Links a belt and a rail carriage, under a deck, to a plastic blade that pushes cassettes above it. 150 a year.

Datum: stack centre on the cassettes' floor; x is the push direction. Positions are at home; travel is 52.

- Carriage: top at z -53.06; M3 threads, 3 deep, at x -44.5 and -34.5, y -18.5 and -3.5.
- Belt: 6 wide, 1.38 thick, y 2.51 to 3.89, z -53 to -47. A steel plate grips it from behind with two M3 screws at x -27.5 and -21.5, z -43.5.
- Pulley and idler flanges, diameter 16, at x -42.5 and 42.5, y 10: keep clear.
- Deck slot: y -8 to 2, starting at x -59.5.
- Blade: 5.2 thick, underside z 0.3, with a groove along x, 8.1 wide, 1.5 deep, centred on y -3; M4 screw at x -52.5.
- A jam puts 24 N on the blade, which must not turn.

The blade sits 53 mm above the carriage, so the carrier is mostly a mast. One piece of 6061, milled, keeps mast, foot and belt grip in line without joints that could work loose.

The foot is 5.5 mm thick, which leaves an M3 x 8 screw 2.5 mm in the carriage's shallow threads. The mast is 9 mm along the push and 8 mm across, to pass the slot with 1 mm a side. In a jam its root sees 24 x 48 / 108 mm³ = 11 MPa. Its top fits the blade's groove, so one M4 holds the blade and the groove stops it turning.

A block beside the mast takes the belt in a step 1.1 mm deep. The belt stands 0.28 mm proud, and the plate squeezes it by that much. The block ends at x -18.5, so at full travel it stays almost 3 mm clear of the idler's flange.

The model, in FreeCAD:

```python
"""Pusher carrier."""

import FreeCAD as App
import Part
from FreeCAD import Vector

Y = Vector(0, 1, 0)
Z = Vector(0, 0, 1)
# the part is drawn from FEED, the stack's centre on the cassettes' floor
SHEET = 1.21
PLATE = 7.94
GAP = 0.3  # room above the belt in its step
PITCH = {1.6: 0.35, 2: 0.4, 3: 0.5, 4: 0.7, 5: 0.8}
CLEAR = {1.6: 2, 2: 2.4, 3: 3.4, 4: 4.5, 5: 5.5, 5.5: 6}
BLOCK_H = 10
BLOCK_HOLES = (10, 15)
BELT_W = 6
BELT_T = 1.38
PULLEY_D = 12.22
BLADE_Z = (0.3, 5.5)
BLADE_KEY = 1.5
MAST_X, MAST_Y = (-57, -48), (-7, 1)
FEEDER_PLATE_Z = -71
FEEDER_PLATE_TOP = FEEDER_PLATE_Z + PLATE
BELT_Y = 10
BELT_Z = -53
STRAND_Y = BELT_Y - PULLEY_D / 2
RAIL_Y, BLOCK_X = -11, -39.5
BLOCK_TOP = FEEDER_PLATE_TOP + BLOCK_H
CARRIER_FOOT, CARRIER_FOOT_Y, CLAMP_X, CLAMP_W, CLAMP_FRONT, CLAMP_TOP = 5.5, -22, -24.5, 12, -5, -39.5
CLAMP_SCREW_Z = CLAMP_TOP - 4
BELT_SQUEEZE = 0.28


class Row:
    """Like fasteners. Each point is the middle of the face that bears on the work, and way leads from it out through the head."""

    def __init__(self, d, length, way, points):
        self.d = d
        self.length = length
        self.way = way
        self.points = points


def both(size, about=0.0):
    return about - size / 2, about + size / 2


def square(pitch, about=(0, 0), other=None):
    """Corners of a hole pattern."""
    return [(about[0] + a * pitch / 2, about[1] + b * (other or pitch) / 2) for a in (-1, 1) for b in (-1, 1)]


BLOCK_SCREWS = Row(3, 8, Z, [(x, y, BLOCK_TOP + CARRIER_FOOT) for x, y in square(BLOCK_HOLES[0], (BLOCK_X, RAIL_Y), BLOCK_HOLES[1])])
CLAMP_SCREWS = Row(3, 6, Y, [(CLAMP_X + s * CLAMP_W / 4, STRAND_Y + SHEET, CLAMP_SCREW_Z) for s in (-1, 1)])
BLADE_SCREW = Row(4, 10, Z, [(sum(MAST_X) / 2, sum(MAST_Y) / 2, BLADE_Z[1] - 0.1)])


def block(x, y, z):
    return Part.makeBox(x[1] - x[0], y[1] - y[0], z[1] - z[0], Vector(x[0], y[0], z[0]))


def drill(row, d, start, end):
    """A hole on each axis of a row, between two depths under its heads."""
    return [Part.makeCylinder(d / 2, end - start, Vector(*p) - row.way * start, row.way * -1) for p in row.points]


def clearance(row):
    return drill(row, CLEAR[row.d], -1, row.length)


def tapped(row, run_out=2):
    """Blind threads: the tap goes run_out pitches past the screw, the drill as many further."""
    pitch = PITCH[row.d]
    return drill(row, row.d, -1, row.length + run_out * pitch) + drill(row, row.d - pitch, 0, row.length + 2 * run_out * pitch)


def tapped_through(row):
    return drill(row, row.d, -2, row.length + PLATE)


clamp = both(CLAMP_W, CLAMP_X)
carrier = block((MAST_X[0], clamp[1]), (CARRIER_FOOT_Y, MAST_Y[1]), (BLOCK_TOP, BLOCK_TOP + CARRIER_FOOT))
carrier = carrier.fuse(block(MAST_X, MAST_Y, (BLOCK_TOP, BLADE_Z[0] + BLADE_KEY)))
carrier = carrier.fuse(block(clamp, (CLAMP_FRONT, STRAND_Y), (BLOCK_TOP, CLAMP_TOP))).removeSplitter()
carrier = carrier.cut(block(clamp, (STRAND_Y - BELT_T + BELT_SQUEEZE, STRAND_Y), (BLOCK_TOP, BELT_Z + BELT_W + GAP)))  # the belt lies in this step
for hole in clearance(BLOCK_SCREWS) + tapped_through(CLAMP_SCREWS) + tapped(BLADE_SCREW):
    carrier = carrier.cut(hole)

result = carrier.removeSplitter()
Part.show(result)
```
